Please design the shaft that takes torque from a gear motor to a track's sprocket hub. Zero is the side plate's outer face; plus is outboard.

- Plate: from −6 to 0, with a 22 mm hole.
- Two 6001 bearings, 12 mm bore, at 0 to 8 and 12 to 20; their inner rings need a shoulder at zero.
- Spacer, 12.2 mm bore: 20 to 24.
- Hub: 24 to 39, 12 mm bore, keyway for a 4 × 4 × 10 key centred at 31. It is held by an M5 × 10 screw with a washer 2 mm thick.
- Motor shaft: 10 mm, ending at −6; the gearbox boss ends at −24. The motor is fitted last, and its shaft comes undrilled.

Peak torque is 4.5 N m, in both directions. The track adds 162 N across the axis at 37.5. We build 24 a year.

Torque comes in at one end and leaves at the other, while the bearings take the track's pull. Turned C45 suits both; the key seat and the cross hole follow on the mill.

The inboard end is a socket 20 mm across with a 10 mm bore, which clears the plate's hole by 1 mm all round. It starts at −23, 1 mm off the gearbox boss, and its floor is 1 mm beyond the motor shaft's end, so neither pushes on the other. A 3 mm cross pin at −15 carries the torque: 4.5 / 0.010 = 450 N on each shear plane. Its hole guides the drill through the motor's shaft once the motor is mounted.

A 16 mm shoulder meets the inner ring. The bearing seat is 12 mm, and beyond it the shaft is 0.04 mm smaller so the hub slips on. Bending at the outer bearing is 162 × 21.5 / 170 = 20 MPa. The shaft ends at 38.5, half a millimetre short of the hub, so the end screw clamps the hub and not the shaft.

The model, in FreeCAD:

```python
"""Drive shaft. Its socket takes the motor's shaft, and a cross pin the torque. The pin's hole guides the drill through that shaft once the motor is screwed on."""

import math
import FreeCAD as App
import Part
from FreeCAD import Vector

THREAD_PITCH = {3: 0.5, 4: 0.7, 5: 0.8, 8: 1.25}
SPROCKET_T = 3
TRACK_X = 161
HULL_HALF = 125
SKIN = 1.5
PLATE_X = HULL_HALF - SKIN  # outer face
BEARING = (12, 28, 8)
BEARING_GAP = 4
SHAFT_D, SEAT_D, BEARING_W = BEARING
BEARING_STACK = 2 * BEARING_W + BEARING_GAP
SPACER_OD = 16
SPROCKET_Z = TRACK_X - PLATE_X - SPROCKET_T / 2
HUB_END = SPROCKET_Z + SPROCKET_T
FIT = 0.04  # slip fits, taken off the shaft
SHAFT_END = HUB_END - 0.5
END_TAP_DEPTH = 11
END_DRILL_DEPTH = 14
KEY = (4, 10)
KEY_Z = 31
KEY_SEAT = 2.5
SOCKET_D, SOCKET_END, SOCKET_DEPTH, CROSS_PIN_D, CROSS_PIN_Z = 20, -23, 18, 3, -15
LEAD_IN = 0.5
MOTOR_SHAFT_D = 10


def turned(outline):
    """A body of revolution about z, from its half section as (radius, z)."""
    points = [Vector(r, 0, z) for r, z in outline]
    face = Part.Face(Part.makePolygon(points + points[:1]))
    return face.revolve(Vector(0, 0, 0), Vector(0, 0, 1), 360)


def drill_point(d, angle=118):
    return d / 2 / math.tan(math.radians(angle / 2))


def tapped_blind(d, tap_depth, drill_depth):
    """Half section of a blind tapped hole, as (radius, depth)."""
    core = d - THREAD_PITCH[d]
    return [(d / 2, 0), (d / 2, tap_depth), (core / 2, tap_depth), (core / 2, drill_depth), (0, drill_depth + drill_point(core))]


def shaft_outline():
    """From the bearing shoulder to the outer end, as (radius, z)."""
    seat, slip = SHAFT_D / 2, (SHAFT_D - FIT) / 2
    return [(SPACER_OD / 2, 0), (seat, 0), (seat, BEARING_STACK), (slip, BEARING_STACK + 1), (slip, SHAFT_END - LEAD_IN), (slip - LEAD_IN, SHAFT_END)]


def wheel_shaft(head):
    """A shaft with its tapped end; head is the outline of its inner end."""
    return turned([*head, *shaft_outline(), *[(r, SHAFT_END - depth) for r, depth in tapped_blind(5, END_TAP_DEPTH, END_DRILL_DEPTH)]])


def key_slot():
    """The key's seat, open to the outside of the shaft."""
    x, r = SHAFT_D / 2 - KEY_SEAT, KEY[0] / 2
    low, high = KEY_Z - KEY[1] / 2, KEY_Z + KEY[1] / 2
    a, b = Vector(x, -r, low + r), Vector(x, r, low + r)
    c, d = Vector(x, r, high - r), Vector(x, -r, high - r)
    wire = Part.Wire([
        Part.Arc(a, Vector(x, 0, low), b).toShape(),
        Part.LineSegment(b, c).toShape(),
        Part.Arc(c, Vector(x, 0, high), d).toShape(),
        Part.LineSegment(d, a).toShape(),
    ])
    return Part.Face(wire).extrude(Vector(KEY_SEAT, 0, 0))


floor, bore = SOCKET_END + SOCKET_DEPTH, MOTOR_SHAFT_D / 2
shaft = wheel_shaft([(0, floor + drill_point(MOTOR_SHAFT_D)), (bore, floor), (bore, SOCKET_END + LEAD_IN), (bore + LEAD_IN, SOCKET_END), (SOCKET_D / 2, SOCKET_END), (SOCKET_D / 2, -1), (SPACER_OD / 2, -1)])
shaft = shaft.cut(key_slot())
shaft = shaft.cut(Part.makeCylinder(CROSS_PIN_D / 2, 2 * SOCKET_D, Vector(-SOCKET_D, 0, CROSS_PIN_Z), Vector(1, 0, 0)))

result = shaft
Part.show(result)
```
